- Holds the proximity switches that sense the end of a foam cutter's table travel. One bracket stands near each end of the travel.
- It is fixed to the vertical inner face of a base beam. Datum: that face, and the beam's lower edge.
- The target is the lower edge of a 10 mm plate under the table. It passes 53 from the face, at height 35.
- Switches: M12 x 1, 50 long, looking up, with a gap of 2 to the target.
- They trip 60 (limit) and 90 (home) before the table meets its buffer. The front end has both, the rear end only the limit.
- No load but the cables. Foam dust settles here.
- 80 a year.

Both switches look up at the same passing edge, so one flat shelf can hold them. It is a plate of 80 x 70 mm in 6 mm S235, laser-cut and welded to the beam by one edge.

Two holes lie 53 mm from the beam, under the target's path, and 30 mm apart, which is the difference between the two trip points. They are tapped M12 x 1. Each switch is screwed up or down to its 2 mm gap and locked by a single nut, and 6 mm of plate gives six turns of thread.

I set the shelf's top at height 15. The switch then stands 18 mm out of it, and its 6 mm nut stays 14 mm below the moving plate.

The rear end needs one switch only, but it gets the same plate with a spare hole. A second drawing would save nothing.

CAD program (CadQuery, mm):

```python
"""Switch bracket.

The origin is the middle of the plate's underside, with z up. The beam's face lies at x = -40, and its lower edge at z = -9.
"""

import cadquery as cq

SENSOR_D = 12
TABLE_TRIPS = (60, 90)
BASE_X = 1020
BEAM = (60, 120, 6)
BEAM_IN = BASE_X - BEAM[0] / 2
DRIVE_X = -932
HANGER = (390, 172, 10)
END_L = 80
SWITCH_BRACKET = (70, 6)
DOG_X = DRIVE_X - HANGER[2] / 2
END_X = END_L / 2 - BEAM_IN


result = (
    cq.Workplane("XY")
    .box(END_L, *SWITCH_BRACKET, centered=(True, True, False))
    .faces(">Z")
    .workplane(origin=(0, 0, 0))
    .center(DOG_X - END_X, 0)
    .rarray(1, TABLE_TRIPS[1] - TABLE_TRIPS[0], 1, 2)
    .hole(SENSOR_D)
)
```
